A toy robot of up to 150 g stands on two identical boots, each split along its upright middle plane, and this is one of the two halves, 400,000 a year. Measured from the sole directly under the knee, the knee axis is 18.6 mm up and square to the split; on it turns a thigh disc 10.4 mm across and 4.6 mm thick, centred on the split, with a 4.6 mm bore and a 4 mm stem that must stop at 90° back and 38° forward, braked by a 5 × 1.5 mm O-ring. The other half brings a heel pin 1.6 mm across and 1.6 mm long, 3 mm behind the knee axis and 4.8 mm up, and two 2 × 6 mm thread-forming screws, each with a 1.5 mm floor under its head: one on the knee axis, the other 7 mm ahead of it and 4.7 mm up, in a 6.3 mm tube that reaches 3.5 mm past the split. The robot's centre of mass is about 47 mm up and it must stand on a 5° slope, the boots' middle planes are 23 mm apart, and the leg may see a 90 N pull and a 0.34 N m twist at the knee.

Weight in the boot steadies the figure, so it is zinc, die cast with walls of about 1 mm. The heel reaches 8.5 mm back, which gives atan(8.5/47) = 10° before it tips. A slide in the tool forms the sole, because draft there would make the boot rock. The small stud on the side of the knee runs straight on toward the split until it meets the knee's band: a bare ball would overhang the surface below it by about 0.3 mm and lock the casting in its die. The walls of the knee's pocket and slot, 2.5 mm deep, have 1° of draft, because zinc shrinks onto their core; that narrows them by 0.04 mm a side at the floor, which the disc's 0.25 mm gap allows. The round stem meets the slot's ends at the split, where the slot keeps its full width, so the draft doesn't shift the stops. The widest point is 10.2 mm from the split, so neighbouring boots clear each other by 2.6 mm.

The knee boss is 4.2 mm at its tip and spans the whole disc to the opposite cheek. A 2 mm screw pulls that cheek tight onto the boss, so the disc stays free and can't loosen the screw. A groove round the boss leaves the 1.5 mm ring 1.2 mm of room.

The ends of the knee slot are the stops. At about 6 mm from the axis, 0.34 N m is 57 N on the zinc. A second boss ahead of the ankle and a hole at the heel fasten and locate the other half.

CAD program (CadQuery, mm):

```python
"""Boot boss half, as it lies in its tool: origin on the sole under the knee, Y up, the split at Z = 0. It is mirrored at the end, so its toe points to -X."""

import math
import cadquery as cq

KNEE_Z = 18.6
DRAFT, CORE_DRAFT = 1, 2  # degrees; the first drafts the knee's stud, pocket and slot, the second the foot's skin and most cores
SCREW_L = 6
ZINC_PILOT_D = 1.6  # at the floor of a cored hole, which opens to 1.8
BOSS_D = 4
SCREW_FLOOR = 1.5
PILOT_DEPTH = SCREW_L - SCREW_FLOOR + 0.6
KNEE_RING = (5, 1.5)
RING_ROOM = 0.8
RING_PLAY = 0.2
THIGH_D = 4
KNEE_DISC = 10.4
KNEE_DISC_T = 4.6
KNEE_PIN = 4.4
BOOT_WALL = 1
SOLE = ((0, -8.5, 19.5, 9.8, 3.2), (1.7, -8.5, 19.5, 9.8, 3.2), (2.2, -8.2, 19.2, 9.5, 3.2), (2.7, -7.3, 18.3, 8.6, 3.2))
FOOT = ((0, -8, 19, 9.3, 3.2), (3, -7.9, 18.8, 9.1, 3.2), (6, -7.7, 18.4, 8.8, 3.2), (7.1, -7.6, 17.3, 8.6, 3.1), (8, -7.4, 15.2, 8.4, 3), (10, -7, 11, 8, 2.8),
        (12.3, -6.2, 6.3, 6.9, 2.6), (13.7, -5, 4, 5.6, 2.4), (14.4, -2.6, 2, 3, 2.3))
INSTEP = ((6, -3, 15.8, 5.8, 6), (7.2, -3, 16.9, 6, 6), (8, -3, 15.9, 6.2, 6), (10, -3, 11.8, 6.2, 6), (12.3, -3, 7.1, 5.6, 6), (13.9, -2, 3.6, 4, 6))
INSTEP_RIB = ((6.2, 0, 15.6, 3.2, 8), (7.5, 0, 16.4, 3.3, 8), (8.3, 0, 15.7, 3.4, 8), (10, 0, 12.5, 3.4, 8), (12.3, 0, 7.9, 3.2, 8), (14.2, 0, 4, 2.8, 8))
KNEE_BAND, KNEE = [(6.75, 0), (6.65, 1.85), (6.45, 2.15)], [(6.2, 2.2), (5.45, 4.1), (4.3, 5.4)]
KNEE_CAP = [(3.8, 5.4), (3.6, 6.1), (2.9, 6.1), (2.7, 6.6)]
KNEE_FORWARD, KNEE_BACK, KNEE_STUD = 38, 90, (5.2, -1.4, 3.3)
ANKLE_Y, ANKLE_R, ANKLE_OUT, ANKLE_DISH, ANKLE_SCREW = 6.6, 4.2, 10.2, (4.2, 0.6), (7, 4.7)
HEEL_PIN, HEEL_PIN_D = (-3, 4.8), 1.6


def arch(y, x0, x1, high, n):
    """Half section at y, from x0 to x1 on the parting plane. n: 2 is an ellipse, 6 nearly square. Its sides lean in by the draft."""
    middle, half = (x0 + x1) / 2, (x1 - x0) / 2
    lean = min(math.tan(math.radians(CORE_DRAFT)) * high, half / 2)
    fine = []
    for k in range(401):
        turn = k * math.pi / 400
        rise = math.sin(turn) ** (2 / n) if 0 < k < 400 else 0
        fine.append(cq.Vector(middle + (half - lean * rise) * math.copysign(abs(math.cos(turn)) ** (2 / n), math.cos(turn)), y, high * rise))
    run = [0]
    for a, b in zip(fine, fine[1:]):
        run.append(run[-1] + (b - a).Length)
    points = [fine[0]]
    for k in range(1, 16):
        s = run[-1] * k / 16
        i = sum(r <= s for r in run) - 1
        points.append(fine[i] + (fine[i + 1] - fine[i]) * ((s - run[i]) / (run[i + 1] - run[i])))
    points.append(fine[-1])
    ways = [cq.Vector(-lean, 0, way * high).normalized() * (run[-1] / 16) for way in (1, -1)]
    return cq.Edge.makeSpline(points, tangents=ways, parameters=list(range(17)), scale=False)


def even(rows, count):
    """Rows at even steps, on curves that pass through the given ones and never overshoot them."""
    steps = [math.hypot(b[0] - a[0], max(abs(v - u) for u, v in zip(a[1:4], b[1:4]))) for a, b in zip(rows, rows[1:])]
    rates = [[(v - u) / h for u, v in zip(a, b)] for a, b, h in zip(rows, rows[1:], steps)]
    slopes = [rates[0], *([2 * p * q / (p + q) if p * q > 0 else 0 for p, q in zip(a, b)] for a, b in zip(rates, rates[1:])), rates[-1]]
    out = []
    for i in range(count):
        s, k = i * sum(steps) / (count - 1), 0
        while k < len(steps) - 1 and s > steps[k]:
            s, k = s - steps[k], k + 1
        t, h = s / steps[k], steps[k]
        out.append([(1 + 2 * t) * (1 - t) ** 2 * a + t * (1 - t) ** 2 * h * p + t * t * (3 - 2 * t) * b + t * t * (t - 1) * h * q
                    for a, b, p, q in zip(rows[k], rows[k + 1], slopes[k], slopes[k + 1])])
    return out


def sunk(rows, depth):
    """The rows of the surface that lies depth under theirs (over it, if negative): the path of a ball rolled along them."""
    fine, out = even(rows, 600), []
    low, high, way = fine[0][0], fine[-1][0], math.copysign(1, depth)
    for row in fine[::10] + fine[-1:]:
        y = low + depth + (row[0] - low) * (high - low - 2 * depth) / (high - low)
        near = [(r, math.sqrt(max(depth ** 2 - (r[0] - y) ** 2, 0))) for r in fine if abs(r[0] - y) <= abs(depth) + 1e-9]
        sizes = [out_way * way * min(out_way * way * r[i] - reach for r, reach in near) for i, out_way in ((1, -1), (2, 1), (3, 1))]
        out.append([y, *sizes, row[4]])
    return out


def body(rows, depth=0, count=22):
    """A smooth half body on the parting plane, lofted through rows (y, x0, x1, height, n)."""
    sections = [cq.Wire.assembleEdges([arch(*r)]) for r in even(sunk(rows, depth) if depth else rows, count)]
    skin = next(f for f in cq.Solid.makeLoft(sections).Faces() if f.geomType() == "BSPLINE")
    ends, sides = [], []
    for e in skin.Edges():
        (ends if abs(e.endPoint().y - e.startPoint().y) < 0.01 else sides).append(e)
    chords = [cq.Edge.makeLine(e.startPoint(), e.endPoint()) for e in ends]
    flats = [cq.Face.makeFromWires(cq.Wire.assembleEdges(edges)) for edges in (sides + chords, *([e, c] for e, c in zip(ends, chords)))]
    return cq.Solid.makeSolid(cq.Shell.makeShell([skin, *flats]))


def post(at, d, z0, z1, draft=DRAFT):
    """A round boss or core pin: d across at its tip z0, and wider by the draft toward its root z1."""
    grow = abs(z1 - z0) * math.tan(math.radians(draft))
    return cq.Solid.makeCone(d / 2, d / 2 + grow, abs(z1 - z0), cq.Vector(*at, z0), cq.Vector(0, 0, z1 - z0))


def pad(x0, x1, y0, y1, z0, z1, draft=DRAFT):
    """A block or core with its corners at z0 as given, drawn in by the draft toward z1."""
    shrink = abs(z1 - z0) * math.tan(math.radians(draft))
    return cq.Solid.makeLoft([
        cq.Wire.makePolygon([cq.Vector(x0 + s, y0 + s, z), cq.Vector(x1 - s, y0 + s, z), cq.Vector(x1 - s, y1 - s, z), cq.Vector(x0 + s, y1 - s, z)], close=True)
        for s, z in ((0, z0), (shrink, z1))
    ], True)


def ring_groove(at, ring, face):
    """Round a pivot, in the cheek opposite the link's face."""
    bore, cord = ring
    return post(at, bore + 2.25 * cord, face + RING_ROOM * cord, face, CORE_DRAFT)


def knee_slot(play=0):
    """The pocket for the disc, and the slot whose two ends stop the thigh. Full size at the split, they are drawn in by the draft toward the floor."""
    floor, lean = KNEE_DISC_T / 2 + play, math.tan(math.radians(DRAFT))  # the core begins 1 mm past the split, wider by the lean
    half = THIGH_D / 2 + 0.02 + lean
    sector = [(0, 0), *((-20 * math.sin(a), 20 * math.cos(a)) for a in map(math.radians, (-KNEE_FORWARD, 0, 45, KNEE_BACK)))]
    slot = (
        cq.Workplane("XY", origin=(0, KNEE_Z, -1))
        .polyline(sector).close()
        .extrude(floor + 1)
        .union(post((0, KNEE_Z), KNEE_DISC + 0.5 + 2 * lean, -1, floor, -DRAFT))
    )
    for angle in (-KNEE_FORWARD, KNEE_BACK):
        slot = slot.union(pad(-half, half, -1, 30, -1, floor).moved(cq.Location(cq.Vector(0, KNEE_Z, 0), cq.Vector(0, 0, 1), angle)))
    return slot


def boot_room(depth=BOOT_WALL):
    return cq.Workplane(obj=body(FOOT, depth)).intersect(
        pad(-12, 22, depth + 0.05, KNEE_Z - KNEE_DISC / 2 - depth - 0.3, -0.1, 12, CORE_DRAFT))


def boot_blank(play=0):
    """Origin on the sole under the knee, X toward the toe."""
    knee = (
        cq.Workplane("XZ")
        .moveTo(*KNEE[0])
        .threePointArc(KNEE[1], KNEE[2])
        .polyline([*KNEE_CAP, (0, KNEE_CAP[-1][1]), (0, 0), *KNEE_BAND], includeCurrent=True)
        .close()
        .revolve(360, (0, 0, 0), (0, 1, 0))
        .union(cq.Workplane("XY", origin=KNEE_STUD).sphere(2.2 / 2))
        .union(post(KNEE_STUD[:2], 2.2, KNEE_STUD[2], KNEE_BAND[1][1]))  # runs on into the band, or the ball would lock in the die
    )
    ankle = (
        cq.Workplane("XZ")
        .polyline([(0, 5), (ANKLE_R + 0.4, 5), (ANKLE_R, ANKLE_OUT - 0.8), (ANKLE_R - 0.8, ANKLE_OUT), (0, ANKLE_OUT)])
        .close()
        .revolve(360, (0, 0, 0), (0, 1, 0))
    )
    return (
        cq.Workplane(obj=body(FOOT))
        .union(body(SOLE, count=10))
        .union(body(INSTEP, count=16))
        .union(body(INSTEP_RIB, count=16))
        .union(knee.translate((0, KNEE_Z, 0)))
        .union(ankle.translate((0, ANKLE_Y, 0)))
        .cut(boot_room())
        .cut(knee_slot(play))
        .cut(post((0, ANKLE_Y), ANKLE_DISH[0], ANKLE_OUT - ANKLE_DISH[1], 12, 20))
    )


ANKLE_BOSS_Z = 2.5

tip = -KNEE_DISC_T / 2  # the screw draws the other cheek tight onto the boss, so the turning disc can't loosen it
room = boot_room(0.6)
half = (
    boot_blank(RING_PLAY)
    .cut(ring_groove((0, KNEE_Z), KNEE_RING, KNEE_DISC_T / 2))
    .union(post((0, KNEE_Z), KNEE_PIN - 0.2, tip, 4, 1.2))
    .union(cq.Workplane(obj=post(ANKLE_SCREW, BOSS_D, ANKLE_BOSS_Z, 9, CORE_DRAFT)).intersect(room))
    .union(cq.Workplane(obj=post(HEEL_PIN, HEEL_PIN_D + 2, 0, 9, CORE_DRAFT)).intersect(room))
    .cut(post((0, KNEE_Z), ZINC_PILOT_D, tip + PILOT_DEPTH, tip - 0.1, 1.2))
    .cut(post(ANKLE_SCREW, ZINC_PILOT_D, ANKLE_BOSS_Z + PILOT_DEPTH, ANKLE_BOSS_Z - 0.1, 1.2))
    .cut(post(HEEL_PIN, HEEL_PIN_D + 0.05, 3.5, -0.1, CORE_DRAFT))
)

result = half.mirror("YZ")
```
